In the base of a toy robot, three disc magnets, 8 mm across and 3 mm thick, go edge first into slim pockets. Each pocket needs its own permanent closure, as a second barrier behind the base's lid.

Taking the pocket's mouth as datum, the opening is 3.31 × 8.31 mm with 0.45 mm corners, and it is 9.2 mm deep to the top of a rib on its floor, which stops the disc. Three sides are ABS walls 1 mm thick that end at the mouth. The fourth, a long side, is the block's outer wall, which carries on past the mouth. The lid's inner face is 2.05 mm beyond the mouth.

The disc must not shift by more than 0.2 mm along the pocket, since its pull depends on its place. That pull, about 2 N, acts towards the outer wall and not on your part. Drops do load it. 300,000 a year.

The disc's play sets the plug: 9.2 mm of depth less 1 mm of plug leaves 8.2 mm for an 8 mm disc. The plug measures 3.07 × 8.07 mm, so it enters with 0.12 mm a side, and its end is lightly chamfered.

Headroom sets the flange. At 1 mm thick it leaves about 1 mm to the lid once welded. It is 4.2 × 10.3 mm and overlaps the pocket's walls on three sides. On the fourth it stops level with the plug, because the block's outer wall stands in the way there.

The weld bead follows the same three sides, along the middle of the 1 mm walls. I mould the cap in ABS to match them, in a straight pull.

CAD program (CadQuery, mm):

```python
"""Bridge cap."""

import math
import cadquery as cq

RIB = 1.0
ROOT_R = 0.4  # the roots of walls and bosses
FINE_DRAFT = 0.6  # on ribs, and on the polished sides of the flat blocks
PLAY = 0.12  # a side, in step joints and round plugs
BEAD_W, BEAD_TIP, BEAD_H = 0.5, 0.1, 0.25  # energy director: welding melts it flat, and the seam closes by its height
BEAD_SLOPE = math.degrees(math.atan((BEAD_W - BEAD_TIP) / 2 / BEAD_H))
LEAD_IN = 0.3
DISC_D = 8
DISC_T = 3
DISC_PLAY = 0.2  # so little that the disc backs the wall in front of it
CAP_T, PLUG_H = 1.0, 1.0
DEPTH = 18
RIM = 1.0
TRAY_WALL = RIM + 1.0  # rim and ledge; the pockets begin behind it, so the ledge runs past them unbroken


def tan(degrees):
    return math.tan(math.radians(degrees))


# A magnet's room behind a tray's side wall. It opens toward the lid, and has a cap of its own.
deep = DISC_T + DISC_PLAY
wide = DISC_D + DISC_PLAY
magnet_z = DEPTH / 2
mouth_z = magnet_z - wide / 2 - PLUG_H
mouth_growth = (magnet_z - mouth_z) * tan(FINE_DRAFT)
middle_x = TRAY_WALL + magnet_z * tan(FINE_DRAFT) + deep / 2


def pocket_outline(spare=0):
    """The pocket's section at its mouth, grown by spare; x runs inward from the block's outline."""
    grown = mouth_growth + spare
    return (
        cq.Sketch()
        .push([(middle_x, 0)])
        .rect(deep + 2 * grown, wide + 2 * grown)
        .reset()
        .vertices()
        .fillet(ROOT_R + grown)
    )


front = middle_x - deep / 2 - mouth_growth + PLAY
back = middle_x + deep / 2 + mouth_growth + RIB
flange_w = wide + 2 * (mouth_growth + RIB)

base = cq.Workplane("XY", origin=(0, 0, -BEAD_H))

flange = (
    base.center((front + back) / 2, 0)
    .rect(back - front, flange_w)
    .extrude(-CAP_T)
    .edges("|Z")
    .fillet(ROOT_R + ROOT_R)
)

# An energy director that stands along the edge of the flange, open at the front
bead = (
    base.placeSketch(pocket_outline(RIB / 2 + BEAD_W / 2))
    .extrude(BEAD_H, taper=BEAD_SLOPE)
    .cut(
        base.placeSketch(pocket_outline(RIB / 2 - BEAD_W / 2))
        .extrude(BEAD_H, taper=-BEAD_SLOPE)
    )
    .cut(
        cq.Workplane("YZ", origin=(front + RIB / 2, 0, 0))
        .rect(2 * wide, 2 * wide)
        .extrude(-2 * TRAY_WALL)
    )
)

cap = (
    base.placeSketch(pocket_outline(-PLAY))
    .extrude(PLUG_H)
    .faces(">Z")
    .edges()
    .chamfer(LEAD_IN / 2)
    .union(flange)
    .union(bead)
)

result = cap
```
